A pair of lifting tongs hangs from an air cylinder. This plate joins the cylinder's flange above to the tongs' post below, and anchors what comes down beside the cylinder.

Origin on the cylinder's axis:
- Flange: 116 x 76 mm and 10 mm thick, with four clearance holes for M8 at x = ±49, y = ±28. The screws go in from above.
- Post: 40 mm square steel tube, centred, welded underneath.
- A 3 mm steel tether with a crimped eye ends at x = 45, y = 50.
- A hose clip sits against the plate's edge on the +y side, held by one M5 x 10 screw at x = 0.
- Hanging load: 1.1 kN at the overload limit.

The flange's screws have thread lock and no nuts, so that they are fitted from above alone, with nothing to hold underneath. 120 a year.

Without nuts, the M8 screws need thread in the plate, and that sets its thickness. An M8 x 20 screw through the 10 mm flange leaves 10 mm of thread, 1.25 diameters, so I take 12.7 mm S235 plate. Bending is minor: half of 1.1 kN acts 29 mm outside the post, which gives about 7 MPa.

The body is 120 x 80 mm with 8 mm corners, 2 mm larger than the flange all round. On the +y side a rounded ear, 20 mm wide, reaches out to the tether's place, with an 8 mm hole for the cable's eye. As part of the plate, it needs no weld of its own; the tether's pull still reaches the tongs through the weld at the post.

The hose clip's M5 hole is drilled 10 mm deep into the edge, at mid-thickness. The outline and pilot holes are laser-cut; the threads and the edge hole follow on a drill.

CAD program (OpenSCAD, mm):

```openscad
// Top plate.

$fn = 96;
eps = 0.01;

T13 = 12.7;
TETHER_HOLE = 8;
TETHER_R = 10;
TETHER_EAR = [45, 50];
HOIST_SCREWS = [for (i = [-1, 1], j = [-1, 1]) [i * 49, j * 28]];
TOP_PLATE_L = 120;
TOP_PLATE_W = 80;
CORNER_R = 8;
BUNDLE_TAP = 10;

// Holes right through the plate.
module holes(d, points) {
    for (point = points)
        translate([point[0], point[1], -eps])
            cylinder(d = d, h = T13 + 2 * eps);
}

module outline() {
    offset(r = CORNER_R)
        square([TOP_PLATE_L - 2 * CORNER_R, TOP_PLATE_W - 2 * CORNER_R], center = true);
    hull()
        for (y = [TOP_PLATE_W - TETHER_EAR[1], TETHER_EAR[1]])
            translate([TETHER_EAR[0], y])
                circle(r = TETHER_R);
}

difference() {
    linear_extrude(height = T13)
        outline();
    holes(8, HOIST_SCREWS);
    holes(TETHER_HOLE, [TETHER_EAR]);
    translate([0, TOP_PLATE_W / 2 + eps, T13 / 2])
        rotate([90, 0, 0])
            cylinder(d = 5, h = BUNDLE_TAP + eps);
}
```
